This part closes the neck of a sterile culture flask, by hand or by robot. All heights are measured down from the neck's lip.

- Neck: polystyrene, lip 28 mm outside; thread 31.6 × 4.23 mm, right-hand, from 4.8 to 13.3 mm; barrel 29.2 mm.
- Two lugs on the neck, 32.8 mm across and 2.4 mm wide, from 16.2 to 17.8 mm. They must give a click 30° before the cap is tight.
- Seal: a foam disc, 29.1 mm across and 3 mm thick, squeezed 1.1 mm when tight. It must stay in when the cap is off.
- Robot jaws take 33 to 38 mm.
- Room: 12 mm above the lip, and down to 19 mm below it.
- Torque up to 2 N m; 4 to 37 °C; ethanol wipes; gamma.
- 500,000 a year.

A click and a retained liner both need a plastic that gives and recovers, so the cap is HDPE. It is injection moulded on an unscrewing core, which keeps the thread whole.

The liner sits in a 29.2 mm well behind a bead that narrows to 28.4 mm. The well is no wider than the thread's crests, so the core can unscrew, and the bead's 30° flanks let it strip off. The skirt never lands on the neck: the liner is the stop.

Below the thread the mouth is relieved to 33.9 mm, clear of the lugs, except for two round ribs. These overlap the lugs by 0.45 mm each and spring past them. A ring round the core, which does not turn, forms the relief and holds the cap while the core unscrews.

Outside, 90 fine ribs give grip, and a plain band of 36.1 mm at the mouth is the widest point. The crown is cored underneath to follow its recess and dish: it is 2 mm thick under the recess and 1.7 mm at the thinnest under the dish. The rim round the recess is solid, 4.3 mm deep, so it cools last, sets the moulding cycle and may sink.

The part in CadQuery (millimetres):

```python
"""Cap. Its heights count up from the open end, which is 17.8 mm below the neck's lip when the cap is tight.
NECK_H and THREAD_Z count up from the foot of the neck's own part, 43.8 mm below the lip. The neck's lugs lie on the Y axis."""

from math import atan2, cos, hypot, pi, radians, sin, sqrt, tan
import cadquery as cq

DRAFT = 1
NECK_D = 29.2
NECK_H = 43.8
LIP_D = 28
THREAD_D = 31.6
THREAD_Z = 30.5
FLANK = 0.9
CAP_D, CAP_H, CAP_EDGE_R, BAND_D, BAND_H = 35.8, 24, 1, 36.1, 1.2
KNURLS, KNURL_R, KNURL_ROOT_R, KNURL_DEPTH = 90, 0.65, 0.25, 0.3
RECESS_D, RECESS_DEPTH, RECESS_SLOPE, RECESS_R = 25.4, 2.3, 0.6, 0.5
CROWN_D, CROWN_DROP, DISH_D, DISH_DEPTH, PIP_D, PIP_H = 16.6, 0.6, 12.6, 1.2, 1.2, 0.8
CAP_WALL, CAP_MOUTH, BEAD, BEAD_H = 2, 31.9, 0.4, 1.4
LINER_T = 3
SQUEEZE = 1.1
RELIEF_D, RELIEF_TOP_D, RELIEF_H, DETENT_D = 33.9, 33.2, 2.5, 2.4  # the mouth is relieved, but for two round ribs
DETENT_FLAT = 0.1
DETENT_ANGLE = 30  # before the cap is tight; at the click the liner is a quarter squeezed
CROWN_Z, RECESS_Z = CAP_H - CROWN_DROP, CAP_H - RECESS_DEPTH
DISH_Z, SEAT_Z = CROWN_Z - DISH_DEPTH, RECESS_Z - CAP_WALL
LINER_Z = SEAT_Z - LINER_T
CAP_Z = NECK_H - SQUEEZE - LINER_Z
CAP_THREAD_TOP = LINER_Z - BEAD_H - FLANK
LEAN = tan(radians(DRAFT))


def cap_inside():
    """From the axis outward: the cored crown, the liner's seat and well, its bead, the thread and the plain mouth.
    The well is no wider than the thread's crests, so the core unscrews; the bead's 30 degree flanks strip off it."""
    well, thread = NECK_D / 2, THREAD_D / 2
    return (
        cq.Workplane("XZ")
        .polyline([
            (0, 0), (0, DISH_Z - CAP_WALL), (DISH_D / 2, CROWN_Z - CAP_WALL), (CROWN_D / 2 - RECESS_SLOPE, SEAT_Z),
            (well - LEAN * LINER_T, SEAT_Z), (well, LINER_Z), (well - BEAD, LINER_Z - BEAD_H / 2), (well, LINER_Z - BEAD_H),
            (thread, CAP_THREAD_TOP), (thread, THREAD_Z - CAP_Z), (CAP_MOUTH / 2, 0),
        ])
        .close()
        .revolve(360, (0, 0, 0), (0, 1, 0))
    )


def cap_relief():
    """Room for the neck's lugs. The two ribs that it leaves click past them, and stand nowhere inside the mouth's bore."""
    ribs = (
        cq.Workplane("XY")
        .polarArray((CAP_MOUTH + DETENT_D) / 2 - DETENT_FLAT, 90 - DETENT_ANGLE, 360, 2)
        .circle(DETENT_D / 2)
        .extrude(RELIEF_H)
    )
    return cq.Workplane(obj=cq.Solid.makeCone(RELIEF_D / 2, RELIEF_TOP_D / 2, RELIEF_H)).cut(ribs)


def knurl(z):
    """The knurled outline at height z: round ridges, with a fillet in each groove between them."""
    radius = CAP_D / 2 - KNURL_R - LEAN * z
    half = pi / KNURLS
    reach = KNURL_R + KNURL_ROOT_R
    groove = radius * cos(half) + sqrt(reach**2 - (radius * sin(half)) ** 2)  # to the centre of the fillet
    x = radius + (groove * cos(half) - radius) * KNURL_R / reach
    y = groove * sin(half) * KNURL_R / reach
    flank, turn = hypot(x, y), atan2(y, x)  # where ridge and fillet meet

    def polar(r, angle):
        return r * cos(angle), r * sin(angle)

    outline = cq.Workplane("XY", origin=(0, 0, z)).moveTo(*polar(flank, -turn))
    for i in range(KNURLS):
        a = 2 * half * i
        outline = (
            outline
            .threePointArc(polar(radius + KNURL_R, a), polar(flank, a + turn))
            .threePointArc(polar(groove - KNURL_ROOT_R, a + half), polar(flank, a + 2 * half - turn))
        )
    return outline.close().val()


root = CAP_D / 2 - KNURL_DEPTH
dish_r = ((DISH_D / 2) ** 2 + DISH_DEPTH**2) / (2 * DISH_DEPTH)
dish_mid = (DISH_D / 4, DISH_Z + dish_r - sqrt(dish_r**2 - (DISH_D / 4) ** 2))

section = (
    cq.Sketch()
    .segment((0, DISH_Z), (0, 0))
    .segment((root, 0))
    .segment((root - LEAN * CAP_H, CAP_H))
    .segment((RECESS_D / 2, CAP_H))
    .segment((RECESS_D / 2 - RECESS_SLOPE, RECESS_Z))
    .segment((CROWN_D / 2 + RECESS_SLOPE, RECESS_Z))
    .segment((CROWN_D / 2, CROWN_Z))
    .segment((DISH_D / 2, CROWN_Z))
    .arc(dish_mid, (0, DISH_Z))
    .assemble()
    .vertices(">Y")
    .fillet(CAP_EDGE_R)
    .reset()
    .vertices(cq.selectors.BoxSelector(
        (DISH_D / 2 - 0.1, RECESS_Z - 0.1, -1),
        (RECESS_D / 2 - RECESS_SLOPE + 0.1, CROWN_Z + 0.1, 1),
    ))
    .fillet(RECESS_R)
    .reset()
)
body = cq.Workplane("XZ").placeSketch(section).revolve(360, (0, 0, 0), (0, 1, 0))
pip = cq.Workplane("XY", origin=(0, 0, DISH_Z)).circle(PIP_D / 2).extrude(PIP_H, both=True)
band = cq.Workplane("XY").circle(BAND_D / 2).extrude(BAND_H)

cap = (
    cq.Workplane(obj=cq.Solid.makeLoft([knurl(0), knurl(CAP_H - CAP_EDGE_R)], True))
    .cut(cq.Workplane("XY").circle(LIP_D / 2).extrude(CAP_H))
    .union(body)
    .union(pip)
    .union(band)
    .cut(cap_inside())
    .cut(cap_relief())
)

result = cap
```
